A cover has to keep the release slide of a barrier gearmotor in its groove and stop it at both ends of its 11.5 mm travel; 3,000 a year, in a damp outdoor cabinet. The datum is the push rod's axis, on the slide's centre line, in the gearbox's pad face. The slide is 22 mm wide and nearly flush with the pad, but has a hump: it rises 4 mm between 10.8 mm above and 4.2 mm below the datum, and is flat again 17.3 mm below. A 5 mm stop pin stands out of it 10.5 mm below the datum. The slide moves down from there, while the rod presses it outwards with up to 300 N. Four M4 threads lie on 37 × 68 mm about the datum. A crank sweeps 15 mm in front of the pad; from 72 mm below the datum a motor flange stands 11.7 mm to the right, and a switch bracket 4 mm in front of the pad.

The plate is 3 mm DC01, which forms easily and passes behind the switch bracket with 1 mm to spare. At this volume the blank is laser-cut, and one press stroke does the forming.

The hump needs room, so a strip 23.2 mm wide is lanced along both sides and raised 4 mm into a bridge, which stays joined at its ends. It is long enough for the hump in both end positions. Taken as a simple beam of 42 mm, with the rod's 300 N in the middle, it sees about 120 MPa beside the pin's slot.

A slot 16.5 mm long in the bridge catches the 5 mm pin after exactly 11.5 mm, so no separate stops are needed. It is pierced after forming, as are the screw holes, so that the stroke can't pull them out of place.

The plate is 55 mm wide at the screws and narrows to 39 to pass the motor flange. Its lower end steps out 9 mm and has a 5 mm hole. Zinc plating protects it.

CAD program (OpenSCAD, mm):

```openscad
// Release plate. X is to the right, Y up and Z out of the pad; the brief's datum lies at (0, WHEEL_Y, PAD_HEIGHT), which is (0, -89, 25).

$fn = 96;

WHEEL_Y = -89;
PAD_HEIGHT = 25;
PLATE_THICK = 3;
PLATE_WIDTH = 55;
PLATE_TOP = -47.5;
PLATE_CHAMFER = 6;
PLATE_STEP = -149.5;
PLATE_NARROW = 39;
PLATE_JOG_Y = -187.5;
PLATE_JOG = 9;
PLATE_END = -217;
PLATE_HOLE = [-2.5, -209.5];
PLATE_HOLE_D = 5;
PLATE_SCREW_HOLE = 4.6;
PLATE_SCREWS = [for (a = [-1, 1], b = [-1, 1]) [a * 18.5, WHEEL_Y + b * 34]];
BRIDGE_WIDTH = 23.2;
BRIDGE_RISE = 4;
BRIDGE_START = -77.5;
BRIDGE_END = -115.5;
RAMP_LENGTH = 15;
STOP_PIN_D = 5;
STOP_PIN_Y = -99.5;
STOP_SLOT = 5.4;
RELEASE_TRAVEL = 11.5;

PLATE_MIDDLE = PAD_HEIGHT + PLATE_THICK / 2;
PLATE_LINE = [
    [PLATE_TOP, PLATE_MIDDLE],
    [PLATE_JOG_Y, PLATE_MIDDLE],
    [PLATE_JOG_Y - PLATE_JOG, PLATE_MIDDLE + PLATE_JOG],
    [PLATE_END, PLATE_MIDDLE + PLATE_JOG]
];
BRIDGE_LINE = [
    [PLATE_TOP, PLATE_MIDDLE],
    [BRIDGE_START, PLATE_MIDDLE],
    [BRIDGE_START - RAMP_LENGTH, PLATE_MIDDLE + BRIDGE_RISE],
    [BRIDGE_END, PLATE_MIDDLE + BRIDGE_RISE],
    [BRIDGE_END - BRIDGE_RISE, PLATE_MIDDLE],
    [PLATE_STEP, PLATE_MIDDLE]
];
BRIDGE_SPAN = [BRIDGE_START + 1, BRIDGE_END - BRIDGE_RISE - 2];
PLATE_BEND = 3;  // inner radius
BEND_STEPS = 12;

function left_of(way) = [-sin(way), cos(way)];

// The arc of one bend at corner p, between the directions u and v.
function bend(p, u, v, thick, radius, side) =
    let (
        before = atan2(u.y, u.x),
        turn = atan2(cross(u, v), u * v),
        s = sign(turn),
        r = radius + thick / 2,
        centre = p + s * r / cos(turn / 2) * left_of(before + turn / 2)
    )
    [for (i = [0:BEND_STEPS])
        centre - s * (r - s * side * thick / 2) * left_of(before + turn * i / BEND_STEPS)];

// One face of a bent strip, as points [y, z] beside its middle line.
function strip_side(middle, thick, radius, side) =
    let (
        n = len(middle) - 1,
        first = middle[1] - middle[0],
        last = middle[n] - middle[n - 1]
    )
    [
        middle[0] + side * thick / 2 * left_of(atan2(first.y, first.x)),
        for (k = [1:n - 1])
            each bend(middle[k], middle[k] - middle[k - 1], middle[k + 1] - middle[k], thick, radius, side),
        middle[n] + side * thick / 2 * left_of(atan2(last.y, last.x))
    ];

function reversed(points) = [for (i = [len(points) - 1:-1:0]) points[i]];

module strip(middle, thick, radius, width) {
    rotate([90, 0, 90])
        linear_extrude(width, center = true)
            polygon(concat(
                strip_side(middle, thick, radius, 1),
                reversed(strip_side(middle, thick, radius, -1))
            ));
}

module plate_outline(end) {
    half = PLATE_WIDTH / 2;
    narrow = PLATE_NARROW - PLATE_WIDTH / 2;
    polygon([
        [-half, end],
        [narrow, end],
        [narrow, PLATE_STEP],
        [half, PLATE_STEP],
        [half, PLATE_TOP - PLATE_CHAMFER],
        [half - PLATE_CHAMFER, PLATE_TOP],
        [-half + PLATE_CHAMFER, PLATE_TOP],
        [-half, PLATE_TOP - PLATE_CHAMFER]
    ]);
}

module stop_slot() {
    reach = (RELEASE_TRAVEL + STOP_PIN_D - STOP_SLOT) / 2;
    translate([0, STOP_PIN_Y - RELEASE_TRAVEL / 2])
        hull()
            for (y = [-reach, reach])
                translate([0, y])
                    circle(d = STOP_SLOT);
}

module plate() {
    top = BRIDGE_SPAN[0];
    foot = BRIDGE_SPAN[1];
    difference() {
        union() {
            difference() {
                intersection() {
                    strip(PLATE_LINE, PLATE_THICK, PLATE_BEND, 2 * PLATE_WIDTH);
                    linear_extrude(2 * PAD_HEIGHT)
                        plate_outline(PLATE_END);
                }
                // a bridge, lanced along both sides, makes room for the slide's ramp
                translate([-BRIDGE_WIDTH / 2, foot, 0])
                    cube([BRIDGE_WIDTH, top - foot, 2 * PAD_HEIGHT]);
            }
            strip(BRIDGE_LINE, PLATE_THICK, PLATE_BEND, BRIDGE_WIDTH);
        }
        linear_extrude(2 * PAD_HEIGHT) {
            stop_slot();
            for (p = PLATE_SCREWS)
                translate(p)
                    circle(d = PLATE_SCREW_HOLE);
            translate(PLATE_HOLE)
                circle(d = PLATE_HOLE_D);
        }
    }
}

plate();
```
